Carries a combat robot's lifting arm and its servo; one yearly. Origin on the arm's pivot: x left, u rearward, v up.

- Floor v -20; 5.3 mm holes at (x, u) -13, 0 and 20.8, 0; 3 mm screws at 11, ±15.5 and -21.45, -14.65 and 34.85. Lid v 10.5.
- Arm fills x -3 to 17 on a 5 mm pin in flanged bushes, 7 outside, flange 1. Its 6 mm lever has its underside 8 from the pivot, its tail 15 behind. Stop it at 93°. Its hub also arches over the cheek beside the crank, out to x -13, at a radius of 7 to 10.5; at the stop the arch reaches down behind the pivot to 23° below level over the cheek, and to 93° beside it, from x -13 to -9.6.
- A key reaches the pin from below.
- Servo: output on the pivot axis, ears seated at x -25.2, case 40.4 × 20 from u -10.1; 3.5 mm screws at u -14.65 and 34.85, v ±5.
- Its 20 mm crank, x -13.8 to -9.8, swings from 3° below forward to upright.
- Stall: 285 N down on the crank's drive pin at x 0, 240 N up on the pivot pin.
- Leads lie at x -48.5 to -42, and three cross at u 23 to 27.
- Debris must not reach electronics behind.

At stall the crank pushes the servo down while the pin pulls up. Both supports therefore belong in one piece, so most of the load closes inside it and not through the floor screws. Printed nylon makes that shape as a single part.

Two 5 mm cheeks carry the bushes. Their seats are reamed in one pass, so the pin runs true. The nearer cheek takes about three quarters of 240 N, some 185 N, or 7 MPa on a 5 × 5 mm bush.

The crank's 285 N acts some 25 mm from the servo's ears, a tilting moment of 7 N m. A 13 mm wide buttress ties the servo's front post to the nearer cheek. Under the lowered crank it stays below v -7, clear of it.

The servo drops into an open-topped window in a 7.5 mm wall. A block ahead of the pivot stops the lever's tail. A 1.6 mm shield at u 18.5 stops debris that flies straight back. A bridge and an arch guide the leads, and a 5 mm hole admits the key.

The shield alone doesn't keep debris from the electronics: it ends at x 23.3, and beside it some 20 mm would stand open between the far cheek and the lid. So two 1.6 mm side walls rise to v 10, one along the far cheek's outer face and one ahead of the servo's front post, both running forward to u -42, just short of the robot's front wall. There each turns inward to x ±11.5, because the front wall's rear face has pockets 7.5 mm deep from x ±13 to ±32, through which debris would get round a straight end. The wall on the far cheek has an 8 mm hole at the pivot for the reamer and the pivot pin, which goes in from that side and stands 2.4 mm out of the cheek; the bush closes the way behind it. The crank's drive pin then goes in with the arm upright, above the wall.

The model, in CadQuery:

```python
"""Servo cradle. The servo's wall and both cheeks of the pivot on one base, with a buttress for the horn's thrust, the arm's upper stop, a shield and side walls against debris, and a bridge over the servo's leads."""

import math
import cadquery as cq

SIDES = (1, -1)  # left, right
ON = (True, True, False)  # centred boxes that stand on their workplane
PILOT_3 = 2.3
PILOT_35 = 2.7
PILOT_DEPTH = 11.5
PEG_D, PEG_L, BOSS_D, BOSS_H = 5, 1.3, 7, 13  # printed pieces stand in the floor on pegs, and take its screws in bosses
LEAD_IN = 0.4  # chamfer on bores that take a pin or spigot
SLIP, GAP = 0.3, 0.5  # play of a printed bore on its pin; room beside a printed or laser-cut face
GROUND_GAP = 3
FLOOR_T = 1.5
FLOOR_TOP = GROUND_GAP + FLOOR_T
PIVOT_BUSH = (5, 7, 5, 11)
FLANGE_T = 1
PIVOT_Z = 24.5
LIFT_RANGE, STOP_ANGLE = (-3, 90), 93
LEVER_T = 6
LEVER_BELLY = 8
ARM_HUB_END_X = 17
END_PLAY, CHEEK_T, CHEEK_R, CHEEK_SLOPE = 0.3, 5, 6.5, 30  # the cradle's two cheeks carry the pivot
CHEEK_XS = (ARM_HUB_END_X + END_PLAY + FLANGE_T, -LEVER_T / 2 - END_PLAY - FLANGE_T)  # inner faces, left and right
CHEEK_BORE = PIVOT_BUSH[1] - 0.03  # reamed through both cheeks in line, for a press fit
HORN_X = CHEEK_XS[1] - CHEEK_T - GAP  # its outer face
SERVO_L = 40.4
SERVO_W = 20
SERVO_UP = 10
SERVO_AXIS = 10.1
EAR_T = 2.5
EAR_HOLES = (49.5, 10)
COLLAR_H = 1.6
SPLINE_H = 3.8
HORN_FLOOR = 2.5
SPLINE_TOP = SERVO_UP + COLLAR_H + SPLINE_H
EAR_X = HORN_X - HORN_FLOOR - SPLINE_TOP
SERVO_MID_U = SERVO_L / 2 - SERVO_AXIS
EAR_SCREWS = [(SERVO_MID_U + a * EAR_HOLES[0] / 2, b * EAR_HOLES[1] / 2) for a in SIDES for b in SIDES]
CRADLE_T, CRADLE_L, CRADLE_BASE_T, SHIELD_U, SHIELD_T = 7.5, 59, 2, 18.5, 1.6
CRADLE_X = EAR_X + EAR_T  # the face that the servo's ears lie on
CRADLE_BOSSES, CRADLE_PEGS = [(11, s * 15.5) for s in SIDES], ((-13, 0), (CHEEK_XS[0] + CHEEK_T / 2, 0))
CRADLE_SCREWS = [(CRADLE_X + CRADLE_T / 2, u) for u, v in EAR_SCREWS[::2]] + CRADLE_BOSSES
CRADLE_WEB, CRADLE_ARCH, CRADLE_POCKET = (2.5, 9), ((21, 29), 7), ((-9, 18), (-18, -12.5), 5)  # front web; way for the signal leads; lightening
BUTTRESS_W, BUTTRESS_PROUD, BUTTRESS_V, BUTTRESS_R = 13, 2, -7, 2  # braces the servo's front post against the right cheek, under the horn
STOP_TOP_V, KEY_WAY_D = -9, 5  # the block that the lever's tail meets; the key's way to the pin's set screw
SIDE_U, SIDE_END_X, PIN_WAY_D = -42, 11.5, 8  # side walls: just short of the robot's front wall they turn inward, past its pockets; way for the reamer and the pivot pin
LEAD_D = 1.3
MOTOR_WIRE_D = 1.8
CLAMP_L, CLAMP_T, CLAMP_WALL = 4, 3.2, 2.5  # bridges that hold leads on the floor
SERVO_CLAMP_U = 15
SERVO_LANES = (-48.5, -46.5, -43)


def cos(degrees):
    return math.cos(math.radians(degrees))


def tan(degrees):
    return math.tan(math.radians(degrees))


def span(low, high):
    """Middle and length of a stretch."""
    return (low + high) / 2, abs(high - low)


def pin(d, length, lead_in=LEAD_IN):
    """Hangs from z = 0, with a lead-in at its end."""
    return cq.Workplane().circle(d / 2).extrude(-length).faces("<Z").edges().chamfer(lead_in)


def lead_tunnel(lanes, d):
    """Middle and size of the way under a bridge, for leads that lie side by side."""
    x, width = span(lanes[0], lanes[-1])
    return x, (width + d + 2 * SLIP, CLAMP_L, d)


BELLY_SLOPE = -LIFT_RANGE[0]  # the lever's underside lies level on its down stop


def stop_u(v):
    """Where the lever's underside passes a height when the arm is at its upper stop."""
    lean = STOP_ANGLE + BELLY_SLOPE - 90
    return -LEVER_BELLY / cos(lean) + v * tan(lean)


FLOOR_V = FLOOR_TOP - PIVOT_Z

front, top, end_x, inner_x = SERVO_MID_U - CRADLE_L / 2, SERVO_W / 2, CHEEK_XS[0] + CHEEK_T, CRADLE_X + CRADLE_T
peg, (tunnel_x, tunnel) = pin(PEG_D, PEG_L), lead_tunnel((SERVO_LANES[0], SERVO_LANES[-1] + LEAD_D), MOTOR_WIRE_D)


def block(corner, length, width, height):
    """A box from its lowest corner."""
    return cq.Workplane(origin=corner).box(length, width, height, centered=False)


corner = (CRADLE_X, front, FLOOR_V)
cradle = (
    block(corner, CRADLE_T, CRADLE_L, top - FLOOR_V)
    .union(block(corner, end_x - CRADLE_X, SHIELD_U - front, CRADLE_BASE_T))
    .union(block(corner, end_x - CRADLE_X, *CRADLE_WEB))
)

knee = (inner_x + BUTTRESS_PROUD, BUTTRESS_V)
buttress = (
    cq.Workplane("XZ", origin=(0, -SERVO_AXIS - GAP / 2, 0))
    .moveTo(CRADLE_X, FLOOR_V)
    .lineTo(CHEEK_XS[1], FLOOR_V)
    .lineTo(CHEEK_XS[1], BUTTRESS_V)
    .lineTo(knee[0] + BUTTRESS_R, BUTTRESS_V)
    .tangentArcPoint((knee[0], BUTTRESS_V + BUTTRESS_R), relative=False)
    .lineTo(knee[0], top)
    .lineTo(CRADLE_X, top)
    .close()
    .extrude(BUTTRESS_W)
)
window = cq.Workplane(origin=(CRADLE_X, SERVO_MID_U, -top - GAP / 2)).box(3 * CRADLE_T, SERVO_L + GAP, 2 * SERVO_W, centered=ON)  # for a standard servo's case
cradle = (
    cradle.union(buttress)
    .cut(window)
    .edges("|X and >Z")
    .filter(lambda e: abs(e.Center().y - SERVO_MID_U) < SERVO_L / 2 + 1)
    .chamfer(0.8)
)

cradle = cradle.union(block((inner_x + GAP, SHIELD_U, FLOOR_V), end_x - inner_x - GAP, SHIELD_T, top - FLOOR_V))
# side wall ahead of the servo's front post, and its turned end
cradle = cradle.union(block((inner_x, SIDE_U, FLOOR_V), SHIELD_T, front - SIDE_U, top - FLOOR_V))
cradle = cradle.union(block((inner_x, SIDE_U, FLOOR_V), -SIDE_END_X - inner_x, SHIELD_T, top - FLOOR_V))
# side wall along the far cheek
cradle = cradle.union(block((end_x, SIDE_U, FLOOR_V), SHIELD_T, SHIELD_U + SHIELD_T - SIDE_U, top - FLOOR_V))
# its turned end
cradle = cradle.union(block((SIDE_END_X, SIDE_U, FLOOR_V), end_x + SHIELD_T - SIDE_END_X, SHIELD_T, top - FLOOR_V))
cradle = cradle.cut(cq.Workplane("YZ", origin=(end_x, 0, 0)).circle(PIN_WAY_D / 2).extrude(SHIELD_T))

cheek_outline = [
    (front, FLOOR_V),
    (SHIELD_U, FLOOR_V),
    (SHIELD_U, -SHIELD_U * tan(CHEEK_SLOPE)),
    (0, 0),
    (front, front * tan(CHEEK_SLOPE)),
]
for x in (CHEEK_XS[0], CHEEK_XS[1] - CHEEK_T):
    eye = cq.Workplane("YZ", origin=(x, 0, 0)).circle(CHEEK_R).extrude(CHEEK_T)
    cheek = cq.Workplane("YZ", origin=(x, 0, 0)).polyline(cheek_outline).close().extrude(CHEEK_T)
    cradle = cradle.union(cheek.union(eye))

stop = (
    cq.Workplane("YZ")
    .polyline([(front, FLOOR_V), (stop_u(FLOOR_V), FLOOR_V), (stop_u(STOP_TOP_V), STOP_TOP_V), (front, STOP_TOP_V)])
    .close()
    .extrude(-CHEEK_XS[1], both=True)
)
cradle = cradle.union(stop)

cradle = cradle.union(cq.Workplane(origin=(0, 0, FLOOR_V)).pushPoints(CRADLE_BOSSES).circle(BOSS_D / 2).extrude(BOSS_H))
for x, u in CRADLE_PEGS:
    cradle = cradle.union(peg.translate((x, u, FLOOR_V)))

clamp_x = tunnel_x - tunnel[0] / 2 - CLAMP_WALL
clamp = cq.Workplane(origin=(clamp_x, SERVO_CLAMP_U, FLOOR_V)).box(CRADLE_X - clamp_x, CLAMP_L, CLAMP_T, centered=(False, True, False))
cradle = cradle.union(clamp).cut(cq.Workplane(origin=(tunnel_x, SERVO_CLAMP_U, FLOOR_V)).box(*tunnel, centered=ON))
cradle = cradle.cut(block((CRADLE_X, CRADLE_ARCH[0][0], FLOOR_V), CRADLE_T, span(*CRADLE_ARCH[0])[1], CRADLE_ARCH[1]))

(u, length), (v, height) = span(*CRADLE_POCKET[0]), span(*CRADLE_POCKET[1])
pocket = cq.Workplane("YZ", origin=(CRADLE_X, u, v)).rect(length, height).extrude(CRADLE_POCKET[2]).edges("|X").fillet(2)
cradle = cradle.cut(pocket)

for plane, x in zip(("ZY", "YZ"), CHEEK_XS):
    cradle = (
        cradle.copyWorkplane(cq.Workplane(plane, origin=(x, 0, 0)))
        .pushPoints([(0, 0)])
        .cskHole(CHEEK_BORE, CHEEK_BORE + 2 * LEAD_IN, 90, CHEEK_T)
    )
cradle = cradle.cut(cq.Workplane(origin=(0, 0, FLOOR_V)).circle(KEY_WAY_D / 2).extrude(CRADLE_BASE_T))
cradle = (
    cradle.copyWorkplane(cq.Workplane("ZY", origin=(CRADLE_X, 0, 0)))
    .pushPoints([(v, u) for u, v in EAR_SCREWS])
    .cskHole(PILOT_35, PILOT_35 + 2 * LEAD_IN, 90, CRADLE_T + GAP)
)
cradle = (
    cradle.copyWorkplane(cq.Workplane("YX", origin=(0, 0, FLOOR_V)))
    .pushPoints([(u, x) for x, u in CRADLE_SCREWS])
    .cskHole(PILOT_3, PILOT_3 + 2 * LEAD_IN, 90, PILOT_DEPTH)
)

result = cradle
```
